A breaker has to stand 14.5 in front of an adapter's cover, on two of these. Datum: the middle of the part's length, on its centre line.

- Breaker: M4 screws at 57 either way, into brass inserts 5 across and 8 long.
- Adapter: M5 screws at 82.5 either way, put in from the breaker's side. Heads are 8.5 across and 5 high on 10 mm washers, and must lie below the breaker's back. Tightened to 0.8 N m.
- Round collars on the cover, 20.4 across, stand 17.5 to each side at 68.5 either way, nearly as high as your part.
- Length up to 190.

Each takes 100 N from the breaker, down or outwards. Live parts are near, so it must insulate and meet V-0. We use 20,000 a year.

It must insulate, and 100 N over two screws is light, so unfilled PA6 V0 is enough; at this number it is injection moulded.

The bar is 18 wide, 180 long and 14.5 high. Solid, it would sink and warp, so it is cored from the cover's side, with 1.75 mm side walls, a 2 mm face and 1.2 mm cross ribs. Apart from the screw wells and insert holes, the breaker sees a closed face.

At full width the rail would run into the collars. Round waists, 21 across, clear them by 0.3. Lengthwise that leaves 0.5 of play either way, and the M5 screws in their 5.5 holes leave only 0.25, so the screws locate the rail and the collars merely back them up.

Those screws sit in wells 14 x 11 and 12.5 deep, open to the breaker, with 2 mm left under the washer. The inserts go into bosses 9 across that end 9.5 from the breaker's face, so an 8 mm insert has plastic round its whole length. The holes are 4.6 across, so the heat-set knurl bites 0.2 into the plastic all round; at 5, as wide as the inserts, they would leave it nothing to bite into, and the breaker would not be held. If the insert's maker gives another size for PA6, that one goes into the mould.

CAD program (build123d, mm):

```python
"""Rail. Carries the breaker on its face at z = 0."""

from build123d import *

WALL, RIB, DRAFT = 2, 1.75, 0.5
POLE_PITCH = 35
LANES = (-POLE_PITCH, 0, POLE_PITCH)
BAR_PITCH, BAR_EDGE = 60, -11  # the busbars behind the adapter: their pitch, and the upper edge of the middle one
BAR_EDGES = (BAR_EDGE - BAR_PITCH, BAR_EDGE, BAR_EDGE + BAR_PITCH)
SCREW_INSET = 2.5  # the adapter's clamp screws press so far inside the bars' edges; the collars stand level with the top screw
SCREWS = [(x, edge + SCREW_INSET) for x, edge in zip(LANES, BAR_EDGES)]
TERMINAL_Y = -SCREWS[0][1]
NUT_CELL_Y = 82.5
COVER_T = 1.5
COLLAR_D = 20.4
STAND_OFF, RAIL_W, RAIL_L, RAIL_R, RAIL_BEAD_X, RAIL_BEAD_D = 16, 18, 180, 2.5, 2, 0.8
RAIL_H = STAND_OFF - COVER_T
RAIL_WELL_L, RAIL_BAYS, RAIL_RIB, M5_HOLE = 11, 5, 1.2, 5.5
BREAKER_Y, INSERT_BOSS_D, INSERT_BOSS_H = 57, 9, 9.5  # breaker fixing M4 at 35 x 114
INSERT_HOLE = 4.6  # the inserts are 5 across, and their knurls bite 0.2 into the plastic all round
WAIST_D = COLLAR_D + 0.6  # clears the cover's collars by 0.3 all round
SIGNS = (-1, 1)


def rail_waists(diameter):
    """Room for the cover's collars, out of the open sketch."""
    with GridLocations(POLE_PITCH, 2 * TERMINAL_Y, 2, 2):
        Circle(diameter / 2, mode=Mode.SUBTRACT)


def rail_bays():
    """The coring of a rail, open toward the cover."""
    pitch = (2 * (NUT_CELL_Y - RAIL_WELL_L / 2 - WALL) + RAIL_RIB) / RAIL_BAYS
    with BuildPart() as bays:
        with BuildSketch(Plane.XY.offset(RAIL_H)):
            with GridLocations(0, pitch, 1, RAIL_BAYS):
                RectangleRounded(RAIL_W - 2 * RIB, pitch - RAIL_RIB, 1)
            rail_waists(WAIST_D + 2 * RIB)
        extrude(amount=WALL - RAIL_H, taper=DRAFT)
    return bays.part


bays = rail_bays()
with BuildPart() as rail:
    with BuildSketch(Plane.XY.offset(RAIL_H)):
        RectangleRounded(RAIL_W, RAIL_L, RAIL_R)
        with Locations([(RAIL_BEAD_X, s * RAIL_L / 2) for s in SIGNS]):
            Circle(RAIL_BEAD_D / 2)
        rail_waists(WAIST_D)
    extrude(amount=-RAIL_H, taper=DRAFT)
    add(bays, mode=Mode.SUBTRACT)
    # wells for the heads of its own screws
    with BuildSketch():
        with GridLocations(0, 2 * NUT_CELL_Y, 1, 2):
            RectangleRounded(RAIL_W - 2 * WALL, RAIL_WELL_L, 1)
    extrude(amount=RAIL_H - WALL, taper=DRAFT, mode=Mode.SUBTRACT)
    # bosses for the breaker's threaded inserts
    with BuildSketch(Plane.XY.offset(WALL)):
        with GridLocations(0, 2 * BREAKER_Y, 1, 2):
            Circle(INSERT_BOSS_D / 2)
    extrude(amount=INSERT_BOSS_H - WALL, taper=DRAFT)
    with GridLocations(0, 2 * BREAKER_Y, 1, 2):
        Hole(INSERT_HOLE / 2)
    with GridLocations(0, 2 * NUT_CELL_Y, 1, 2):
        Hole(M5_HOLE / 2)

result = rail.part
```
